Each end of our robot track needs a piece that ties the two main beams together and stops the carriage if it overruns. Heights are from the floor, widths from the track's centre line. The beams are square steel tubes of 150, centred 295 to either side, from 100 to 250 high, with their ends in one plane. The carriage brings two buffers of 80 diameter, centred 234.5 to either side and 297.5 high. Each takes up to 1.2 kJ over 90 mm; reckon with a peak of 27 kN. An outer end plate is held against the piece by four M8 countersunk screws, 60 and 180 to either side, 140 high; they reach 13 mm into it. The track's cover leaves room up to 397 high and 427 to either side. It stands indoors, among chips and coolant. We need 200 a year.

The buffers strike above the beams, so the piece has to stand up past them as a short cantilever. I make it a flat plate, 740 wide to match the beams' outer faces and from 100 to 345 high, which backs the whole 80 mm buffer with 7.5 to spare. It is S235, because it is welded across both tube ends.

The thickness follows from the blow. 27 kN acts 47.5 above the beam's top edge, which gives 1.28 kN m. The blow spreads sideways on its way down, but only about 102 mm of that width stands over the beam. With a plate 20 mm thick the stress there is 1,280,000 / (102 x 20² / 6) = 188 MPa, below the yield of 225 that S235 has at this thickness. The 20 mm also gives the M8 screws more thread than they use, so the four holes are simply tapped through. The outline is laser-cut with 3 mm corners, and the bar is painted with the welded frame.

CAD program (build123d, mm):

```python
"""End bar."""

import math
from collections import namedtuple
from build123d import *

BEAM_BOTTOM = 100
FRAME_HALF = 370
CROSS_H = 50
CROSS_TOP = 165
END_BAR_T, END_BAR_TOP, END_SCREW_Y = 20, 345, (-180, -60, 60, 180)  # welded across the ends of both beams, it takes the buffers
PITCH = {4: 0.7, 5: 0.8, 6: 1, 8: 1.25, 10: 1.5, 12: 1.75, 16: 2, 18: 1, 20: 2.5, 24: 3}
X = Vector(1, 0, 0)
Y = Vector(0, 1, 0)
CUT = Mode.SUBTRACT


def facing(origin, normal, x_dir=None):
    """A work plane; its x runs along X, or along Y on a plane that looks along X."""
    return Plane(origin, x_dir or (Y if abs(Vector(normal).X) > 0.99 else X), normal)


def outline(points, on=Plane.XY, radius=0):
    """A closed polygon on a plane; a third number on a point, or radius, rounds that corner."""
    edges, ends = [], []
    for before, corner, after in zip([points[-1], *points], points, [*points[1:], points[0]]):
        at, r = Vector(*corner[:2]), corner[2] if len(corner) > 2 else radius
        a, b = (Vector(*before[:2]) - at).normalized(), (Vector(*after[:2]) - at).normalized()
        half = math.radians(a.get_angle(b)) / 2
        ends.append((at + a * (r / math.tan(half)), at + (a + b).normalized() * (r / math.sin(half) - r) if r else None, at + b * (r / math.tan(half))))
    for (start, middle, end), following in zip(ends, [*ends[1:], ends[0]]):
        if middle is not None:
            edges.append(Edge.make_three_point_arc(start, middle, end))
        edges.append(Edge.make_line(end, following[0]))
    face = Face(Wire(edges))
    return on * (face if face.normal_at().Z > 0 else -face)


def oblong(x0, x1, y0, y1):
    return [(x0, y0), (x1, y0), (x1, y1), (x0, y1)]


Turned = namedtuple("Turned", "outer inner")


def half_section(shape, on=Plane.XY):
    inner = shape.inner or [(0, shape.outer[0][1]), (0, shape.outer[-1][1])]
    return outline([*shape.outer, *inner[::-1]], Plane(on.origin, on.x_dir, -on.y_dir))


Holes = namedtuple("Holes", "kind plane at d depth through sink sink_d pitch", defaults=(True, 0, 0, 0))


def tapped(plane, at, screw, depth, through=False, sink=0, sink_d=0, pitch=None):
    """Threads to a depth below the plane, spot-faced by sink."""
    return Holes("tap", plane, at, screw, depth, through, sink, sink_d, pitch or PITCH[screw])


def drill(*patterns):
    for h in patterns:
        over = 0.5 * h.through
        with Locations(*[h.plane.location * Pos(*p) for p in h.at]):
            steps = [(h.sink_d / 2, 0), (h.sink_d / 2, -h.sink), (h.d / 2, -h.sink)] if h.sink else [(h.d / 2, 0)]
            if h.kind == "countersink":
                steps = [(h.sink_d / 2, 0), (h.d / 2, (h.d - h.sink_d) / 2)]
            steps.append((h.d / 2, -h.depth - over))
            if h.kind == "tap" and not h.through:
                core = (h.d - h.pitch) / 2
                steps += [(core, -h.depth), (core, -h.depth - 3 * h.pitch)]
            add(Solid.revolve(half_section(Turned(steps, ())), 360, Axis.Z), mode=CUT)


CROSS_Z = CROSS_TOP - CROSS_H / 2
END_BAR_HOLES = tapped(facing((END_BAR_T, 0, CROSS_Z), X), [(y, 0) for y in END_SCREW_Y], 8, END_BAR_T, True)

with BuildPart() as bar:
    extrude(outline(oblong(-FRAME_HALF, FRAME_HALF, BEAM_BOTTOM, END_BAR_TOP), Plane.YZ, 3), END_BAR_T, dir=X)
    drill(END_BAR_HOLES)

result = bar.part
```
